A rectangular aluminium waveguide brings 6 kW at 2.45 GHz to a plasma reactor. Its last section is unbolted and lifted off whenever the reactor's window is serviced. This part is the flange on that section.

- Datum: the joint face, on the guide's axis; u runs along the guide's broad side.
- Guide: 6063 tube, 76.2 × 38.1 mm outside, corner radius 2 mm, ending at the joint face.
- Facing flange: 114 × 76 mm, 12 mm thick, with ten 6.6 mm holes at u 0 and ±32.54, v ±29.57, and at u ±48.61, v ±14.68. Screws come from its side.
- The faces must touch all round: leakage under 5 mW/cm² at 50 mm.
- Stand and reactor carry the weight.
- Dry room air; 20 a year.

The joint is opened again and again by someone who reaches it from one side, so this flange holds the threads and there are no loose nuts. Bare M6 threads right through its 12 mm would give two diameters of thread in aluminium. That is not enough for a joint opened so often: brazing softens the 6061, and steel screws wear bare threads out. So the ten holes take stainless wire thread inserts M6, 9 mm long. After brazing and facing, the holes are tapped right through for them, 7.3 mm wide, and deburred, so that the faces still meet. The inserts are set half a turn under the joint face, and their tangs are broken off, as the screws pass right through. Stainless screws are greased, or they could seize in the inserts.

It is milled from 6061 plate, which can be brazed to the 6063 tube. A brazed joint is closed all round and carries the wall's current.

The tube passes through an opening of 76.3 × 38.2 mm. That is 0.05 mm of play a side, for the filler to creep into. Extruded tube strays from its nominal size by more than this, so each opening is milled to its own measured tube, 0.1 mm over it both ways. The model still has the opening for the nominal tube. After brazing, tube end and flange are faced together, so the joint face is one flat plane.

The outline is 114 × 76 mm, like the facing flange. The screws stand at most 32.5 mm apart, about a quarter of the 122 mm wavelength, and press the faces together all the way round. Between the opening and each tapped hole 6.8 mm of metal remain.

CAD program (OpenSCAD, mm):

```openscad
// Small guide flange.

$fn = 96;

TUBE_284 = [76.2, 38.1, 2];
FLANGE_284 = [114, 76, 12];
BOLTS_284 = [
    for (u = [-32.54, 0, 32.54], v = [-29.57, 29.57]) [u, v],
    for (u = [-48.61, 48.61], v = [-14.68, 14.68]) [u, v]
];
SLIP = 0.1;  // play of what is welded or brazed into a hole

size = FLANGE_284;
bolts = BOLTS_284;
tube = TUBE_284;
hole = 7.3;  // outside of the thread that takes a wire insert M6, 9 long

// A centred rectangle with rounded corners.
module rounded_rectangle(x, y, r) {
    offset(r = r)
        square([x - 2 * r, y - 2 * r], center = true);
}

module holes(d, points) {
    for (p = points)
        translate(p)
            circle(d = d);
}

linear_extrude(height = size[2])
    difference() {
        rounded_rectangle(size[0], size[1], r = 9);
        holes(hole, bolts);
        rounded_rectangle(tube[0] + SLIP, tube[1] + SLIP, r = tube[2]);
    }
```
